This ring ties four posts together in a delivery robot and carries lid drive, latch, sensors and covers. Datum: robot's centre, x rearward, y right. M5: posts (−152, ±205), (278, ±185); hinge cheeks (293 and 315, ±69). M4: sensor mast (−324, ±62); latch (−173 and −131, 32.7), (−153 and −129, −22.5); motor bracket (292 and 316, 35.5); pillars (−100 and 205, ±241); cover blocks (−316.2, ±137.5), (304.7, ±157.8), (−204.5, ±236.1), (184.5, ±236.7). A tub of 366 × 448 mm, corners 46, centred at x 65, drops through. A 32 mm motor hangs through at (304, 0). Spring legs of 3 mm pass at (311.5, ±141.7), an M6 cable stop screws in at (−161.7, 0), a lead passes at (268, 35), many leads ahead of the tub. Covers: x −343 and 332, y ±257, bowed 1,000, 1,300, 7,000 mm. The lid motor brings 10 N m. 300 yearly.

Posts, cover blocks and cable stop meet the ring level from below, and all else that is screwed to it stands level on top, so the ring is a flat plate: 4 mm 5052-H32, laser cut, then tapped. Four millimetres give the M4 threads more than five turns, and the cable stop's M6 thread four.

The tub's opening is 368 × 450 mm, about 1 mm clear all round, so the ring also steadies the tub. That leaves side strips 26 to 29 mm wide, enough for the pillars at y ±241. The outer edge keeps about 3 mm or more from the covers.

The motor hangs through a notch that is open to the rear edge. A 34 mm bridge between notch and tub keeps the ring closed. In front, two 90 × 110 mm openings let leads rise. The 71 mm strip between them and the tub carries the latch.

Posts, cheeks and cover blocks get clearance holes, since their own threads take the screws. The spring legs have 4 mm holes, 1 mm over the wire, so they drop in from above.

CAD program (CadQuery, mm):

```python
"""Top ring. z = 0 is the floor, so the plate lies at z 579 to 583."""

import math
import cadquery as cq

WALL = 3  # formed covers
BOND = 0.1
HALF_WIDTH, NOSE_X, TAIL_X, BELLY_Z = 264, 357, 342, 380  # the body where it is fullest
SIDE_LEAN_R, NOSE_LEAN_R, TAIL_LEAN_R = 5200, 1900, 2900  # the walls curve in above and below
SIDE_BOW_R, NOSE_BOW_R, TAIL_BOW_R = 7000, 1000, 1300  # and bow out in plan
NOSE_CORNER_R, TAIL_CORNER_R = 80, 72
BAND_Z = 623
TUB_X0 = -120
TUB_X1 = 250
TUB_HALF = 226
TUB_R = 48
HINGE_X = 304
HINGE_Y = 80
NECK_T = 10
PILLARS = [(x, y) for x in (-100, 205) for y in (-241, 241)]
CLEAR = {2.5: 2.9, 3: 3.4, 4: 4.5, 5: 5.5, 6: 6.6, 8: 9}  # clearance holes
RING_Z, RING_T, RING_INSET = 579, 4, 4.5
RING_TOP = RING_Z + RING_T
POSTS = [(x, side * y) for x, y in ((-152, 205), (278, 185)) for side in (-1, 1)]
RING_WAY, SWITCH_WAY = (-235, 95), (268, 35)  # cable ways through the top ring
BLOCK_H = 12
BLOCK_HOLE = 18
HIGH_BLOCKS = (140, 160, (-205, 185))  # y on the nose, y on the tail, x on the sides
HIGH_BLOCK_LEAN = -4
SPOKE_ANGLE = 200
GEARBOX_HALF = 16.5
GEARBOX_W = 40
CHEEK_Y = 74
CHEEK_T = 10
CHEEK_SCREW_X = 11
COIL_D = 15
COIL_WIRE = 3
COIL_TURNS = 15
COIL_PITCH = 3.3
TANG_R = 26
TANG_BEND_R = 6
FOOT_SCREWS = [(x, 19) for x in (-12, 12)]  # in the foot of a lid bracket, from its upright
CLAW_X = -141
SERVO_EAR_Y = 13.7
STEADY_Y = -3.5
RELEASE = (22, 160)
LATCH_FOOT_SCREWS = [(x, 19) for x in (-32, 10)]
LATCH_SCREWS = [(CLAW_X + x, SERVO_EAR_Y + y) for x, y in LATCH_FOOT_SCREWS] + [(CLAW_X + x, STEADY_Y - y) for x, y in FOOT_SCREWS]
MAST_SCREWS = [(-324, y) for y in (-62, 62)]
SIDES = (-1, 1)
CORNERS = [(end, side) for end in (-1, 1) for side in SIDES]  # front left, front right, rear left, rear right


def polar(r, angle):
    return r * math.cos(math.radians(angle)), r * math.sin(math.radians(angle))


def panel(width, height, radius, at=(0, 0)):
    """A block as thick as the ring, with rounded corners."""
    return cq.Workplane("XY", origin=(*at, RING_Z)).rect(width, height).extrude(RING_T).edges("|Z").fillet(radius)


def plan_arcs(z, inset=0):
    """The plan at height z: half width, and for nose and tail the corner's start, middle and end and the tip."""
    lean = (z - BELLY_Z) ** 2 / 2
    half, side_r, ends = HALF_WIDTH - lean / SIDE_LEAN_R - inset, SIDE_BOW_R - inset, []
    for way, tip, lean_r, bow_r, corner_r in ((-1, NOSE_X, NOSE_LEAN_R, NOSE_BOW_R, NOSE_CORNER_R), (1, TAIL_X, TAIL_LEAN_R, TAIL_BOW_R, TAIL_CORNER_R)):
        tip, bow_r, corner_r = tip - lean / lean_r - inset, bow_r - inset, corner_r - inset
        side_centre, end_centre = cq.Vector(0, half - side_r), cq.Vector(tip - bow_r, 0)
        span = end_centre - side_centre
        along = ((side_r - corner_r) ** 2 - (bow_r - corner_r) ** 2 + span.Length**2) / (2 * span.Length)
        across = math.sqrt((side_r - corner_r) ** 2 - along**2)
        u = span.normalized()
        centre = side_centre + u * along + cq.Vector(u.y, -u.x) * across
        a, b = (centre - side_centre).normalized(), (centre - end_centre).normalized()
        spots = [centre + n * corner_r for n in (a, (a + b).normalized(), b)] + [cq.Vector(tip, 0)]
        ends.append([(way * p.x, p.y) for p in spots])
    return half, *ends


def left(spot):
    return spot[0], -spot[1]


def block_holes():
    """Where the bonded blocks are screwed on, two on each shell: front, rear, left, right."""
    z = RING_Z - BLOCK_H / 2

    def place(reach, size, lean_r, bow_r):
        """Distance out towards the wall and distance along it."""
        wedge = abs((BELLY_Z - z) / lean_r - math.tan(math.radians(HIGH_BLOCK_LEAN))) * BLOCK_H / 2  # the glue fills it
        r = bow_r - (WALL + BOND + wedge)
        angle = math.asin(reach / r)
        centre = size - (z - BELLY_Z) ** 2 / 2 / lean_r - bow_r
        return centre + (r - BLOCK_HOLE) * math.cos(angle), (r - BLOCK_HOLE) * math.sin(angle)

    nose, tail, sides = HIGH_BLOCKS
    spots = []
    for way, reach, wall in ((-1, nose, (NOSE_X, NOSE_LEAN_R, NOSE_BOW_R)), (1, tail, (TAIL_X, TAIL_LEAN_R, TAIL_BOW_R))):
        out, along = place(reach, *wall)
        spots += [(way * out, side * along) for side in SIDES]
    for x in sides:
        out, along = place(x, HALF_WIDTH, SIDE_LEAN_R, SIDE_BOW_R)
        spots += [(along, side * out) for side in SIDES]
    return spots


LID_FOOT_SCREWS = [(HINGE_X + x, GEARBOX_HALF + y) for x, y in FOOT_SCREWS]
CHEEK_SCREWS = [(HINGE_X + end * CHEEK_SCREW_X, side * (CHEEK_Y - CHEEK_T / 2)) for end, side in CORNERS]
COIL_ANGLE = 360 * COIL_TURNS + SPOKE_ANGLE - math.degrees(math.acos(COIL_D / 2 / TANG_R))  # from the leg to the spoke, round to the upright leg
COIL_Y0 = HINGE_Y + NECK_T / 2 + TANG_BEND_R
COIL_Y1 = COIL_Y0 + COIL_PITCH * COIL_ANGLE / 360
RELEASE_EYE = (CLAW_X + polar(*RELEASE)[0], 0)

# Eight tangent arcs: two sides, nose, tail and four corners
half, nose, tail = plan_arcs(BAND_Z, RING_INSET)
ring = (
    cq.Workplane("XY", origin=(0, 0, RING_TOP))
    .moveTo(*tail[0])
    .threePointArc((0, half), nose[0])
    .threePointArc(nose[1], nose[2])
    .threePointArc(nose[3], left(nose[2]))
    .threePointArc(left(nose[1]), left(nose[0]))
    .threePointArc((0, -half), left(tail[0]))
    .threePointArc(left(tail[1]), left(tail[2]))
    .threePointArc(tail[3], tail[2])
    .threePointArc(tail[1], tail[0])
    .close()
    .extrude(-RING_T)
)

ring = ring.cut(panel(TUB_X1 - TUB_X0 - 2, 2 * (TUB_HALF - 1), TUB_R - 1, ((TUB_X0 + TUB_X1) / 2, 0)))
ring = ring.cut(panel(2 * GEARBOX_W, 2 * GEARBOX_HALF + 2, 2, (HINGE_X + GEARBOX_W / 2 - 1, 0)))
for side in SIDES:
    ring = ring.cut(panel(90, 110, 15, (RING_WAY[0], side * RING_WAY[1])))

ring = (
    ring.pushPoints([SWITCH_WAY]).hole(8)
    .pushPoints([RELEASE_EYE]).hole(6)
    .pushPoints([(HINGE_X + COIL_D / 2, side * COIL_Y1) for side in SIDES]).hole(COIL_WIRE + 1)  # for the lid springs' legs
    .pushPoints(POSTS + CHEEK_SCREWS).hole(CLEAR[5])
    .pushPoints(block_holes()).hole(CLEAR[4])
    .pushPoints(PILLARS + LID_FOOT_SCREWS + LATCH_SCREWS + MAST_SCREWS).hole(4)
)

result = ring
```
